Closing the upper end of a vacuum capacitor, this part passes 100 A rms from a bellows to a 3 mm terminal plate on its top face, whose six M4 screws, on a 48 mm circle with the first 30° from the plate's tab, reach 7 mm in. Measured down from that face, the surrounding shell has a 57.8 mm bore to a ledge at 6 mm, then a 57 mm bore that curves inward from 10 mm; the bellows butts on the underside at 11.5 mm. On the axis hangs a bearing support, 29.87 mm across with a 31.5 mm rim from 2 to 4 mm deep, loaded with 141 N, and a 37 mm sleeve foot lies above it in the top 2 mm; there is vacuum below and air above, joints are made at up to 800 °C, and the yearly need is 3,000.

The plate is a conductor, a vacuum wall and a seat for the drive at once. Oxygen-free copper carries the current and heat and brazes cleanly in vacuum. All its faces are round, so it is turned, then drilled and tapped.

The screw holes are blind, because a through hole would open the vacuum. Threads 8.1 mm deep take the 7 mm of screw, and the drill stops at 9.2 mm, which leaves 2.3 mm of solid copper.

A 57.74 mm flange rests on the shell's ledge with 0.03 mm round it for braze. Air pushes on it with 0.101 x 2,624 mm² = 265 N, or about 4 MPa on the narrow ledge. Below, the plate shrinks to 56 mm with a 2 mm chamfer, so it clears the shell's curved wall.

The 29.91 mm bore centres the bearing support, and a 32 mm step catches its rim. A 37.5 mm recess, 2 mm deep, takes the sleeve's foot.

The model, in build123d:

```python
"""Drive end plate. Its underside is at z = 0 and its top face at z = 11.5; the terminal plate's tab points to +x.

BODY_H and the sizes that end in _Z are heights over the capacitor's foot.
"""

from math import cos, radians, sin
from build123d import *

BRAZE_GAP = 0.06
SLIP = 0.04
BODY_H = 98
STEP_Z = 85
WALL = 1.5
MOUTH_D, MOUTH_Z = 57.8, 92  # the shell's bored seat and its ledge
END_D, END_CORNER = 56, 2  # under the ledge the end plate clears the drawn wall
END_TAP, END_DRILL = 8.1, 9.2  # blind, so that the vacuum holds
END_Z = STEP_Z + WALL
END_T = BODY_H - END_Z
BELLOWS_BORE = 30
PLATING = 0.036
CUFF_D = round(BELLOWS_BORE - 2 * PLATING - BRAZE_GAP, 2)
RIM_SEAT = 32
RIM_T = 2
RECESS_D, RECESS_T = 37.5, 2
TERMINAL_SCREWS = 48, 6, 30  # circle, number and first angle
UP = (Align.CENTER, Align.CENTER, Align.MIN)
CUT = Mode.SUBTRACT


def rod(d, low, high, mode=Mode.ADD):
    """A round along z, at each current location of the part being built."""
    with Locations((0, 0, low)):
        Cylinder(d / 2, high - low, align=UP, mode=mode)


def bore(d, low, high):
    rod(d, low, high, CUT)


def rims(part, *circles):
    """The round edges with the given (diameter, height)."""
    return [e for e in part.edges().filter_by(GeomType.CIRCLE) for d, z in circles
            if abs(2 * e.radius - d) < 1e-3 and abs(e.arc_center.Z - z) < 1e-3]


def bolt_circle(d, count, start=0):
    return [(d / 2 * cos(radians(a)), d / 2 * sin(radians(a))) for a in range(start, 360, 360 // count)]


with BuildPart() as p:
    rod(END_D, 0, END_T)
    chamfer(rims(p, (END_D, 0)), END_CORNER)
    rod(MOUTH_D - BRAZE_GAP, MOUTH_Z - END_Z, END_T)
    bore(CUFF_D + SLIP, 0, END_T)
    bore(RIM_SEAT, END_T - RECESS_T - RIM_T, END_T)
    bore(RECESS_D, END_T - RECESS_T, END_T)
    with Locations(*bolt_circle(*TERMINAL_SCREWS)):
        bore(4, END_T - END_TAP, END_T)
        bore(3.3, END_T - END_DRILL, END_T)

result = p.part
```
